- Joins a toy robot's head to its body, keeps the head from turning and forms the chest front in a second colour.
- Datum: neck axis at the paper; x rear, z up, mm.
- Head: two halves close along x. Floor z 42.7 to 44.4, with a six-sided hole 16.4 across flats, corners toward ±y; below it a 21.5 diameter recess. Free above to z 46.5.
- Body: flat top at z 39.3 behind x 4.7. The front is open above an edge through (x −17.6, z 25.2), (−10, 31.1), (0, 36.4) and (4.5, 38.3); its skin there runs from x −18.3 at z 25 to −13.6 at z 35.5, and is bevelled toward that edge, 1.7 wide and 0.45 deep.
- 2 x 6 screws from below at (2, ±5.5), through 1.4 mm floors topped at z 34.8, in 4.3 mm wells.
- A 7.8 x 2.6 wire plug passes at x −3.75.
- Load: 20 N rearward at z 81.8.
- 200,000 a year, indoors.

The head's halves close round the neck, so a waist between two discs can hold it without screws of its own. The waist is six-sided, 18.6 mm across corners and 2 mm high. Above it a 21.2 mm flange, 1.5 mm thick, keeps the head down.

The push gives 20 × 42.5 = 850 N mm at the body's top. The collar tips about its rear edge, 8.6 mm behind the screws, so each screw pulls 49 N. Two 4 mm bosses take them, tied by webs to the neck's wall. The 13.4 mm bore leaves room between the webs for the plug.

Measured level, the bib is 1.4 mm thick (about 1.3 mm square to its slope) and lies 0.45 mm under the body's skin. That skin is bevelled down toward it, so the joint reads as a bevel. A shield-shaped badge stands 0.55 mm proud of it.

It is moulded in coloured ABS. The waist is an undercut, so two slides form it, and the front slide forms the badge as well.

The part in CadQuery (millimetres):

```python
"""Collar."""

from math import cos, radians, sin, tan
import cadquery as cq

DRAFT, RIB_DRAFT = 1, 0.7
PILOT = 1.6
BOSS = 4.1
HEAD_FLOOR = 44.4
NECK_R, NECK_BORE, NECK_KEY, NECK_LOW, NECK_STEP, NECK_TOP = 10.6, 6.7, 9.3, 39.3, 42.6, 46.1
BELL = [(9, -23.2, 19, 19.4), (17, -21.2, 18.8, 19.2), (24, -18.7, 18.2, 18.8), (30, -16.2, 17, 17.5), (35.5, -13.6, 15.2, 15.1), (41, -10.7, 12.6, 11.7)]  # z, front, back, half width
BELL_X, BELL_FULL = 1, (2, 2.8)
BIB = [(-26, 17), (-17.6, 25.2), (-10, 31.1), (0, 36.4), (4.5, 38.3)]  # the bib's edge from the side
BIB_SUNK = 0.45
BADGE = [(0, 36.3), (5.6, 37.4), (8.6, 34.3), (3.2, 27.8)]  # y, z
COLLAR_SCREW_X = 2
COLLAR_SCREW_Y = 5.5
COLLAR_SEAT = 34.8
UP = (0, 0, 1)
DOWN = (0, 0, -1)
SIDES = (-1, 1)


def peg(at, way, d, length, draft):
    """A round peg, boss or hole that is d across at its start and narrows by the draft."""
    return cq.Solid.makeCone(d / 2, d / 2 - length * tan(radians(draft)), length, cq.Vector(*at), cq.Vector(*way))


def slab(xs, ys, zs):
    """A box between the given limits."""
    low, high = ([pick(v) for v in (xs, ys, zs)] for pick in (min, max))
    return cq.Workplane("XY", origin=tuple(low)).box(*(b - a for a, b in zip(low, high)), centered=False)


def squircle(angle, full):
    c, s = cos(radians(angle)), sin(radians(angle))
    r = (abs(c) ** full + abs(s) ** full) ** (-1 / full)
    return r * c, r * s


def bell(inset=0.0):
    rows = []
    for z, front, back, half in BELL:
        points = []
        for angle in range(0, 360, 15):
            u, v = squircle(angle, BELL_FULL[not 90 < angle < 270])
            points.append(cq.Vector(BELL_X + u * ((back - BELL_X if u > 0 else BELL_X - front) - inset), v * (half - inset), z))
        edge = cq.Edge.makeSpline(points, periodic=True, parameters=list(range(len(points) + 1)))
        rows.append(cq.Wire.assembleEdges([edge]))
    return cq.Workplane(obj=cq.Solid.makeLoft(rows))


# The neck's six-sided waist, which keeps the head from turning.
neck_key = (
    cq.Workplane("XY", origin=(0, 0, NECK_STEP - 1))
    .transformed(rotate=(0, 0, 30))
    .polygon(6, 2 * NECK_KEY)
    .extrude(4)
)

# All that lies over the bib's edge.
over_bib = (
    cq.Workplane("XZ")
    .spline(BIB)
    .lineTo(BIB[-1][0] + 0.2, NECK_LOW)
    .lineTo(50, NECK_LOW)
    .lineTo(50, 70)
    .lineTo(-50, 70)
    .lineTo(-50, BIB[0][1])
    .close()
    .extrude(45, both=True)
)

room = (
    bell(BIB_SUNK + 1.4)
    .intersect(slab((-30, 30), (-30, 30), (0, NECK_LOW - 1.3)))
    .union(peg((0, 0, NECK_STEP - 1.4), DOWN, 2 * NECK_R - 2.8, 6, -DRAFT))
    .union(peg((0, 0, NECK_TOP), DOWN, 2 * NECK_BORE, 6, -DRAFT))
)
for s in SIDES:  # webs tie the bosses to the neck's wall
    web = (
        cq.Workplane("XY", origin=(0, s * COLLAR_SCREW_Y, NECK_TOP))
        .rect(2 * NECK_R, 1.4)
        .extrude(-(NECK_TOP - NECK_LOW + 1.3), taper=RIB_DRAFT)
    )
    room = room.cut(web).cut(slab((-NECK_R, NECK_R), (s * COLLAR_SCREW_Y, s * NECK_R), (NECK_TOP, NECK_STEP - 1.4)))

shield = (
    cq.Workplane("YZ", origin=(-11, 0, 0))
    .polyline(BADGE[1:] + [(-y, z) for y, z in BADGE[:0:-1]])
    .threePointArc(BADGE[0], BADGE[1])
    .wire()
    .val()
)
shield_end = shield.offset2D(-8 * tan(radians(6)), "intersection")[0].translate(cq.Vector(-8, 0, 0))
badge = cq.Workplane(obj=cq.Solid.makeLoft([shield, shield_end], True)).intersect(bell(BIB_SUNK - 0.55))

collar = (
    bell(BIB_SUNK)
    .intersect(slab((-30, BIB[-1][0]), (-30, 30), (0, NECK_LOW + 0.1)))
    .intersect(slab((-8, 20), (-20, 20), (20, 45)).union(peg((-2.2, 0, 20), UP, 30.3, 25, DRAFT)))  # a land on the bib's tip
    .union(badge)
    .union(peg((0, 0, NECK_LOW - 2), UP, 2 * NECK_R + 0.1, NECK_STEP - NECK_LOW + 2, DRAFT))
    .union(neck_key)
    .union(peg((0, 0, NECK_TOP), DOWN, 2 * NECK_R, NECK_TOP - HEAD_FLOOR - 0.2, -DRAFT))
    .cut(room)
    .intersect(over_bib)
)
for s in SIDES:
    collar = collar.union(peg((COLLAR_SCREW_X, s * COLLAR_SCREW_Y, COLLAR_SEAT), UP, BOSS - 0.1, NECK_TOP - COLLAR_SEAT, -RIB_DRAFT))
for s in SIDES:  # the holes for thread-forming screws, with their lead-ins
    seat = (COLLAR_SCREW_X, s * COLLAR_SCREW_Y, COLLAR_SEAT)
    collar = collar.cut(peg(seat, UP, PILOT + 0.05, NECK_TOP - COLLAR_SEAT - 1.2, RIB_DRAFT)).cut(peg(seat, UP, PILOT + 0.5, 0.4, 40))

result = collar
```
